This small part keeps a drive wheel on its hub adapter. The wheel is a bought scooter wheel, 102 mm in diameter and 24 mm wide, with a PA6-GF30 hub and a bearing seat in each face: 22 mm in diameter and 7 mm deep, joined by a 16 mm bore. The adapter fills the inner seat and drives the wheel by a pin, so no torque comes your way.

Measured from the wheel's outer face, the outer seat's floor is 7 mm in. The adapter's shank ends 7.5 mm in and has an M5 thread on its axis. The wheel must be clamped without play and come off with one hex key. Nothing should stick out past its outer face, because the robot brushes along door frames. Allow 150 N of side load in a bump. Four a year.

A plain disc in the empty bearing seat does the job, turned from 6061-T6 bar. It is 21.96 mm in diameter, 0.04 under the seat, so it centres the outer side of the wheel as well. At 7 mm thick it ends flush with the wheel's face.

The adapter's shank stops 0.5 mm short of the seat's floor. The cap therefore presses on the wheel and never on the shank, and the screw's whole pull goes into clamping.

The hole is 5.5 mm, countersunk at 90° to 11.2 mm for a flat-headed M5 screw, which keeps the head flush too. The countersink takes 2.9 mm of the thickness and leaves 4.1 under it. The cap bears on a ring from 16 to 21 mm in diameter, about 144 mm². Tighten the screw to 2 N m: it then pulls about 2 kN (the torque over 0.2 × 5 mm), which puts 14 MPa on the wheel's plastic, and PA6-GF30 stands some 100 even when moist. A bump of 150 N at the tread, 51 mm from the axis, tries to tip the wheel about the far rim of the adapter's shoulder in the inner seat, 10.5 mm from the axis. It takes 150 × 61.5 / 10.5 = 880 N of pull to hold the wheel down, so 2 kN is enough. Both rims have a 0.5 mm chamfer.

CAD program (CadQuery, mm):

```python
"""Wheel cap. z = 0 is its inner face, on the outer seat's floor; z points outward, and z = 7 is flush with the wheel's outer face."""

import cadquery as cq

CLEAR = {3: 3.4, 4: 4.5, 5: 5.5, 6: 6.6}  # clearance holes
SEAT_D = 22
SEAT_L = 7
ADAPTER_PLAY = 0.04
CHAMFER = 0.5
SINK = {5: 11.2, 6: 13.44}  # heads of ISO 10642

radius = (SEAT_D - ADAPTER_PLAY) / 2

result = (
    cq.Workplane("XY")
    .circle(radius)
    .extrude(SEAT_L)
    .edges("%CIRCLE")
    .chamfer(CHAMFER)
    .faces(">Z")
    .workplane(origin=(0, 0, SEAT_L))
    .cskHole(CLEAR[5], SINK[5], 90)
)
```
